The brass chuck on which a solar cell tester measures its cells is 250 mm wide and 240 mm deep, carries up to 15 A at a few volts, and must be kept electrically apart from the earthed steel worktop to which it is screwed. From the chuck's middle, with y to the rear, M4 screws in insulating bushes, which end 0.5 mm above the chuck's underside, pass down through 6 mm holes at (±113, -105), (0, -105) and (±113, 66), and two terminals up to 10 mm across hang at (±39, 9) through 20 mm holes in the worktop. The chuck has to lie flat and firm when hands lean on it with 200 N, it is wiped with alcohol every shift, and 150 testers are built a year.

A flat sheet between chuck and worktop separates the two and supports the chuck over nearly its whole face. Leaning hands add only 200 / (246 x 236) = 0.003 MPa. Acetal takes up little water and withstands alcohol, so it keeps insulating when the chuck is wiped. Laser cutting makes outline and holes in one step.

A few volts would need far less than 1 mm of plastic, but a thin film could be pierced by grit or by a raised edge at one of the worktop's holes.

The sheet measures 246 x 236 mm and stays 2 mm inside the chuck's edge all round, so it cannot project. Five 4.5 mm holes pass the screws; being smaller than the chuck's 6 mm holes, they let the plastic reach 0.75 mm past the brass.

At the terminals the holes are 16 mm. That clears a 10 mm terminal by 3 mm, and the sheet reaches 2 mm past the edge of the worktop's steel.

The part in OpenSCAD (millimetres):

```openscad
// Chuck insulator.

$fn = 96;

eps = 0.01;

T2 = 2;
CLEAR_4 = 4.5;
CHUCK = [250, 240];
INSULATOR_T = 1;
CHUCK_SCREWS = [[-113, -105], [0, -105], [113, -105], [-113, 66], [113, 66]];
BAR_PITCH = 78;
CHUCK_LUG_Y = 9;
CHUCK_WAY = 20;

CHUCK_LUGS = [for (side = [-1, 1]) [side * BAR_PITCH / 2, CHUCK_LUG_Y]];

// Holes at the places, down from the sheet's top face at z = 0.
module holes(places, d, depth = T2) {
    for (at = places)
        translate([at[0], at[1], -depth])
            cylinder(d = d, h = depth + eps);
}

module sheet() {
    difference() {
        translate([0, 0, -INSULATOR_T / 2])
            cube([CHUCK[0] - 4, CHUCK[1] - 4, INSULATOR_T], center = true);
        holes(CHUCK_SCREWS, CLEAR_4);
        holes(CHUCK_LUGS, CHUCK_WAY - 4);
    }
}

sheet();
```
